Two ball bearings carry the turning neck post of a robot head. They sit one above the other in an aluminium housing, and something must hold their outer rings apart.

- Housing bore: 32 mm.
- Distance between the facing sides of the bearings: 15 mm.
- The inner rings, 23.8 mm across, and the 20 mm post turn inside and must not be touched.
- Downward load passes from the upper outer ring to the lower one: 100 N from a hand plus about 20 N of weight.
- Dry, indoors. Six are needed a year.

A plain ring does this, and its length is the one size that matters: 15 mm, faced square in soft jaws so that both bearings sit straight.

The outside is 31.9 mm, which slides into the 32 mm bore with 0.05 mm to spare all round. The inside is 28 mm. That leaves 2.1 mm to the turning inner rings, and a wall of 1.95 mm that bears only on the outer ones. Its section is π/4 × (31.9² − 28²) = 184 mm², so 120 N gives 0.65 MPa, and strength decides nothing.

I choose aluminium because the housing is aluminium too, and both then grow alike with warmth. Turning it from tube saves boring out a solid bar.

The part in build123d (millimetres):

```python
"""Bearing spacer."""

from build123d import *

Z = Vector(0, 0, 1)
BEARING_D = 32
BEARING_W = 7
HOUSING_H = 32
HOUSING_LIP = 3
LIP_BORE = 29
SPACER_L = HOUSING_H - HOUSING_LIP - 2 * BEARING_W
CUT = Mode.SUBTRACT
STANDING = (Align.CENTER, Align.CENTER, Align.MIN)


def boss(at, way, d, length, mode=Mode.ADD):
    with Locations(Plane(at, z_dir=way)):
        Cylinder(d / 2, length, align=STANDING, mode=mode)


def bore(at, way, d, length):
    boss(at, way, d, length, CUT)


def tube(outside, inside, length):
    boss((0, 0, 0), Z, outside, length)
    bore((0, 0, 0), Z, inside, length)


SPACER_RING = (BEARING_D - 0.1, LIP_BORE - 1)

with BuildPart() as spacer:
    tube(*SPACER_RING, SPACER_L)

result = spacer.part
```
